- Bearing for an upward-swinging cargo door. Each door hangs on two steel arms, 6 mm thick, with a 14 mm reamed hole at the pivot.
- The pin is a shoulder screw of 9.98 mm. On the hinge that locates the door its shoulder is 10 mm long, between a fixed plate and the screw's head, and the arm must stay about 3.8 mm off the fixed plate.
- The door's other hinge uses the same bush, turned round, on a 16 mm shoulder, so that it can float sideways.
- Load: up to 1.2 kN across the pin, while the door turns 80° in about 7 s.
- Damp and dusty; nobody will grease it.
- Forty a year.

Slow swings without grease call for a plastic that slides dry, and acetal also turns cleanly to a tight size. The bore bears over about 8.5 mm, so 1,200 N / (10 × 8.5) = 14 MPa, acceptable at this speed.

A flange 3.7 mm thick sets the arm's distance from the fixed plate. With the 6 mm arm it makes 9.7 mm on a 10 mm shoulder, which leaves 0.3 mm of end play. The flange is 22 mm across, a ledge of 4 mm round the hole.

The body is 14.04 mm, a light press fit, and 5.8 mm long, so it never stands proud of the arm. The bore is 10.06 mm. Chamfers ease both the pressing and the pin. Bar stock is turned in two set-ups.

The model, in CadQuery:

```python
"""Hinge bush."""

import cadquery as cq

PLATE = 6
PIN_D = 10
HINGE_FLANGE = 3.8
HINGE_SEAT = 14


def turned(*profile):
    """A piece turned about z from corners (diameter, z)."""
    return (
        cq.Workplane("XZ")
        .polyline([(d / 2, z) for d, z in profile])
        .close()
        .revolve(360, (0, 0), (0, 1))
    )


bore = PIN_D
seat = HINGE_SEAT
length = PLATE - 0.2
flange_d = 22
flange = HINGE_FLANGE - 0.1

d, tight, end = bore + 0.06, seat + 0.04, flange + length

result = turned(
    (d + 1, 0),
    (flange_d, 0),
    (flange_d, flange),
    (tight, flange),
    (tight, end - 0.5),
    (tight - 1, end),
    (d + 1, end),
    (d, end - 0.5),
    (d, 0.5),
)
```
